Riding on an actuator's slider, this cover hides the place where a 41 mm wide dust strip is lifted over it, and lays the strip down again; 1,500 are needed a year. In millimetres from the slider's middle and the base, the strip's top is 45.4 up at the middle and 36.1 at ±56; rollers 5 across and 40 long turn on 2.5 × 45 pins at ±50.5 along, 39.1 up, and felt wipers 2.5 thick close both ends. A tool rests 48.5 up on six pads, 7.5 × 13, at ±26.75 across and −26, 0 and 26 along, with M2 threads between them at ±13, 45.5 up; a grease nipple sits on one side at 6.5 along, 40.2 up. The beam's top is 36.5 up, and the cover may reach ±63 along and ±37 across.

The cover is a shallow shell full of slots, so I mould it in ABS, with 1.4 mm walls and a 1.5 mm roof. Its top is 47.5 mm up: the pads stand 1 mm proud, so a tool never rests on plastic, and the strip still has 0.6 mm under the roof.

Room, pad windows, roller slots and nipple slot all open downward, so one core forms them. The shallow label field on one side runs down to the rim, so it needs no slide. The rollers drop in from below, and their pins are glued in slots in the ribs that keep each roller in place.

The middle part is 75.4 mm long. Two tapering noses bring the whole to 124 mm and carry rollers and wipers. The noses leave a 2 mm gap over the strip, which squeezes the 2.5 mm felt. Four countersunk M2 screws hold the cover down.

The part in build123d (millimetres):

```python
"""Slider cover."""

import math
from build123d import *

CLEARANCE = {2: 2.2, 2.5: 2.9, 3: 3.4, 4: 4.3}
SEAT_Z = 36
PAD_X, PAD_W, PAD_L, PAD_PITCH = 26.75, 7.5, 13, 26
RIDGE_Z = 45.5
GREASE_Y = 6.5
GREASE_Z = 40.2
SINK_D = 4.5
COVER_W, COVER_MID_L, COVER_L, COVER_Z, COVER_TOP = 64.8, 75.4, 124, 37.5, 47.5
NOSE_ROOT_W, NOSE_TIP_W, NOSE_BOW, NOSE_CORNER_R, NOSE_EDGE_R = 63.4, 51.6, 1.8, 3, 1.5
NOSE_ROOT_Z, NOSE_TIP_Z, FIELD_W, FIELD_DROP = 46.5, 44.7, 38, 0.6
LABEL_L, LABEL_TOP, LABEL_DEPTH = 21, 43, 0.35
COVER_WALL, COVER_ROOF, DRAFT = 1.4, 1.5, 1
ROLLER_D = 5
ROLLER_L = 40
ROLLER_PIN_D = 2.5
ROLLER_PIN_L = 45
WIPER_GAP = 2
STRIP_W = 41
STRIP_T = 0.1
CREST_R, CREST_FLAT, DIP_R, STRIP_SLOPE = 130, 2, 40, 19  # its wave through the slider


def pairs(*points):
    """Each point and its mirror image in x."""
    return [(side * x, v) for x, v in points for side in (1, -1)]


LOAD_HOLES = pairs((PAD_X, -PAD_PITCH), (PAD_X, PAD_PITCH))
LOAD_DOWELS = pairs((PAD_X, 0))
COVER_SCREWS = pairs((PAD_X, -PAD_PITCH / 2), (PAD_X, PAD_PITCH / 2))
SLOPE = math.radians(STRIP_SLOPE)
WAVE_RUN = CREST_FLAT / 2 + (CREST_R + DIP_R) * math.sin(SLOPE)
ROLLER_REACH, ROLLER_ANGLE = DIP_R - STRIP_T - ROLLER_D / 2, math.radians(9)  # a roller stays 0.5 above the seated strip
ROLLER_Y = WAVE_RUN - ROLLER_REACH * math.sin(ROLLER_ANGLE)
ROLLER_Z = SEAT_Z + DIP_R - ROLLER_REACH * math.cos(ROLLER_ANGLE)
WIPER_Z = SEAT_Z + STRIP_T
ON_FLOOR = (Align.CENTER, Align.CENTER, Align.MIN)


def nose_plan(inset):
    """A nose seen from above, from inside the cover's middle part to the tip."""
    root, tip = NOSE_ROOT_W / 2 - inset, NOSE_TIP_W / 2 - inset
    back, front = COVER_MID_L / 2 - 4, COVER_L / 2 - inset
    with BuildSketch() as plan:
        with BuildLine():
            Polyline((-tip, front - NOSE_BOW), (-root, COVER_MID_L / 2 - 0.5), (-root, back), (root, back),
                     (root, COVER_MID_L / 2 - 0.5), (tip, front - NOSE_BOW))
            ThreePointArc((tip, front - NOSE_BOW), (0, front), (-tip, front - NOSE_BOW))
        make_face()
        fillet(plan.vertices().group_by(Axis.Y)[-1], NOSE_CORNER_R - inset)
    return plan.sketch


def nose_top(root_z, tip_z):
    fall = math.atan2(root_z - tip_z, (COVER_L - COVER_MID_L) / 2)
    return Plane((0, COVER_MID_L / 2, root_z), x_dir=(1, 0, 0), z_dir=(0, math.sin(fall), math.cos(fall)))


def nose(inset, drop):
    """A drafted nose under its sloping top: the outside, or with inset and drop the room in it."""
    with BuildPart() as part:
        for z in (COVER_Z, COVER_TOP):
            with BuildSketch(Plane.XY.offset(z)):
                add(nose_plan(inset + (z - COVER_Z) * math.tan(math.radians(DRAFT))))
        loft()
        split(bisect_by=nose_top(NOSE_ROOT_Z - drop, NOSE_TIP_Z - drop), keep=Keep.BOTTOM)
        if not inset:
            top = part.faces().sort_by(Axis.Z)[-1]
            fillet([e for e in top.edges() if e.center().Y > COVER_MID_L / 2], NOSE_EDGE_R)
            with BuildSketch(nose_top(NOSE_ROOT_Z - 0.1, NOSE_TIP_Z - FIELD_DROP)):
                Rectangle(FIELD_W, COVER_L)
            extrude(amount=2, taper=-5 * DRAFT, mode=Mode.SUBTRACT)
    return part.part


def arch(width, centre_z):
    """A slot that opens downward from the cover's rim, with a round top."""
    flare = (centre_z - COVER_Z) * math.tan(math.radians(2 * DRAFT))
    with BuildSketch() as slot:
        with BuildLine():
            Polyline((-width / 2, centre_z), (-width / 2 - flare, COVER_Z), (width / 2 + flare, COVER_Z), (width / 2, centre_z))
            ThreePointArc((width / 2, centre_z), (0, centre_z + width / 2), (-width / 2, centre_z))
        make_face()
    return slot.sketch


def cover_hollow():
    """All that opens downward in the cover: its room, the pad windows, and the slots for rollers, strip and nipple."""
    with BuildPart() as hollow:
        with BuildSketch(Plane.XY.offset(COVER_Z)):
            Rectangle(COVER_W - 2 * COVER_WALL, COVER_MID_L - 2 * COVER_WALL)
        extrude(amount=COVER_TOP - COVER_ROOF - COVER_Z, taper=DRAFT)
        with PolarLocations(0, 2):
            add(nose(COVER_WALL, COVER_ROOF + FIELD_DROP / 2))
        with BuildSketch(Plane.XY.offset(COVER_Z)):  # ribs that carry the rollers
            with Locations(pairs(*[(ROLLER_L / 2 + 0.9, side * ROLLER_Y) for side in (1, -1)])):
                Rectangle(1, 6)
        extrude(amount=NOSE_ROOT_Z - COVER_Z, taper=-DRAFT, mode=Mode.SUBTRACT)
        with Locations([(math.copysign(PAD_X + 1, x), y, RIDGE_Z) for x, y in COVER_SCREWS]):  # seats of the screws
            Box(PAD_W + 1, 6, COVER_ROOF, align=ON_FLOOR, mode=Mode.SUBTRACT)
        with BuildSketch(Plane.XY.offset(COVER_TOP - COVER_ROOF)):
            with Locations(LOAD_HOLES + LOAD_DOWELS):
                Rectangle(PAD_W + 0.6, PAD_L + 0.5)
        extrude(amount=COVER_ROOF)
        with Locations([(0, side * (COVER_L / 2 - 2), COVER_Z) for side in (1, -1)]):
            Box(STRIP_W - 0.6, 6, WIPER_Z + WIPER_GAP - COVER_Z, align=ON_FLOOR)
        with BuildSketch(Plane.YZ):
            with Locations(pairs((ROLLER_Y, 0))):
                add(arch(ROLLER_PIN_D + 0.2, ROLLER_Z - 0.05))
        extrude(amount=ROLLER_PIN_L / 2, both=True)
        with BuildSketch(Plane.YZ.offset(-COVER_W / 2 - 1)):
            with Locations((GREASE_Y, 0)):
                add(arch(6.4, GREASE_Z))
        extrude(amount=2 * COVER_WALL + 1)
    return hollow.part


with BuildPart() as cover:
    with BuildSketch(Plane.XY.offset(COVER_Z)):
        Rectangle(COVER_W, COVER_MID_L)
    extrude(amount=COVER_TOP - COVER_Z, taper=DRAFT)
    fillet(cover.edges().group_by(Axis.Z)[-1].filter_by(Axis.Y), 0.6)
    with PolarLocations(0, 2):
        add(nose(0, 0))
    add(cover_hollow(), mode=Mode.SUBTRACT)
    with Locations((COVER_W / 2, 0, COVER_Z)):
        Box(2 * LABEL_DEPTH, LABEL_L, LABEL_TOP - COVER_Z, align=ON_FLOOR, mode=Mode.SUBTRACT)
    with Locations([(x, y, COVER_TOP) for x, y in COVER_SCREWS]):
        CounterSinkHole(CLEARANCE[2] / 2, SINK_D / 2, COVER_TOP - RIDGE_Z, 90)

result = cover.part
```
